Behind the stiff leading edge of each fin on a swimming robot, a soft surface has to lag the beat and push water aft. The datum is where the leading edge leaves the body, x outward and y forward. The spar there is 6 mm wide, swept back 33°, and its front edge reaches x = 62.5. The body's side runs straight aft along x = 0 to its rear corner at y = −89. Spar and body have flush undersides to glue to, and the body's underside is silicone. The water load on the fin is 0.05 N, at about two beats a second. Weight at the fin slows the beat. Ten are needed a year, for left and right fins.

The surface must bend far more easily than the spar and stay glued to a silicone body, so it is clear cast silicone, only 0.1 mm thick. At about 3,000 mm² it weighs 0.3 g, and almost nothing in water.

Its front edge follows the spar's, so the whole 6 mm width of the spar is glue area. A 3 mm strip reaches under the body's side. The trailing edge runs straight from the tip to y = −87 and is left free, so that the film can lag.

The tip and the two inner corners have 1 mm radii, because a sharp corner is where a film begins to peel. A laser cuts it flat from sheet, and turned over it fits the other fin.

The model, in build123d:

```python
"""Fin film. Glued under the spar and the body's edge; the rear edge is free. Origin: where the leading edge leaves the body, on the film's underside."""

import math
from build123d import *

BODY_LENGTH = 90
BODY_WIDTH = 39
CORNER_R = 1
SWEEP = 33
SPAR_SETBACK = 1  # from the body's front corner to the leading edge
TIP_X = 82  # where the leading and the trailing edge cross
TRAIL_SETBACK = 2  # from the body's rear corner to the trailing edge
FIN_LAP = 3  # glued under the body
FIN_T = 0.1
SIDE_X = BODY_WIDTH / 2
SLOPE = math.tan(math.radians(SWEEP))
FIN_REACH = TIP_X - SIDE_X
FIN_ROOT = BODY_LENGTH - SPAR_SETBACK - TRAIL_SETBACK

with BuildPart() as part:
    with BuildSketch() as plan:
        Polygon((0, 0), (-FIN_LAP, 0), (-FIN_LAP, -FIN_ROOT), (0, -FIN_ROOT), (FIN_REACH, -FIN_REACH * SLOPE), align=None)
        fillet(plan.vertices().sort_by(Axis.X)[-1], CORNER_R)
        fillet(plan.vertices().group_by(Axis.X)[0], CORNER_R)
    extrude(amount=FIN_T)

result = part.part
```
